- Draws in and cools the arc at one break of a 600 V AC motor switch.
- Datum: the chamber floor, with heights upwards from it and distances from the pole's centre.
- The open gap lies between heights 2.9 and 6.2 mm, with the tips centred at 8.5 mm.
- The moving bridge ends at 11.6 mm; the fixed contact's riser begins at 16 mm. Its horizontal leg has its top at height 1.9 mm. Touching any of them would shorten the break.
- The plastic chamber is 13.8 mm wide. Ribs on its walls hold the part by its sides, in grooves 0.91 mm wide whose bottoms are 10.52 mm apart; it goes in from above, and the grooves end 3.8 mm above the floor.
- Six in each switch: 120,000 a year. Hot gas and sparks, no mechanical load.

An arc is pulled towards magnetic metal, so this is a plate of mild steel, blanked and zinc plated against rust.

It stands across the chamber, centred at 13.8 mm, halfway between bridge and riser. At 0.91 mm thick it leaves about 1.75 mm of air on either side. Together that is 3.5 mm, just over the open gap of 3.3 mm, so the plate doesn't shorten the break.

The plate is 10.6 mm wide and 9 mm high and starts 3.8 mm above the floor, clear of the fixed contact's leg. A V-shaped notch in its lower edge, 4 mm wide and 3 mm deep before its corners are rounded and 2.6 mm deep after, faces most of the gap and draws the arc to the middle.

The sides are straight, for pressing into the ribs' grooves, where the plate is 0.08 mm oversize. Corners have a 0.5 mm radius.

The model, in build123d:

```python
"""Arc plate, drawn lying flat: X runs across the chamber from the pole's centre, Y up from the plate's lower edge,
which stands 3.8 mm above the chamber floor, and Z through the thickness."""

from build123d import *

PLATE_T = 0.91
PLATE_W = 10.6
PLATE_H = 9
PLATE_NOTCH = (4, 3)
PLATE_SIDE = [(PLATE_NOTCH[0] / 2, 0, 0.5), (PLATE_W / 2, 0, 0.5), (PLATE_W / 2, PLATE_H, 0.5)]
PLATE_OUTLINE = [(0, PLATE_NOTCH[1], 0.5), *PLATE_SIDE, *[(-x, y, r) for x, y, r in PLATE_SIDE[::-1]]]

with BuildPart() as plate:
    with BuildSketch() as outline:
        Polygon([corner[:2] for corner in PLATE_OUTLINE], align=None)
        fillet(outline.vertices(), PLATE_SIDE[0][2])
    extrude(amount=PLATE_T)

result = plate.part
```
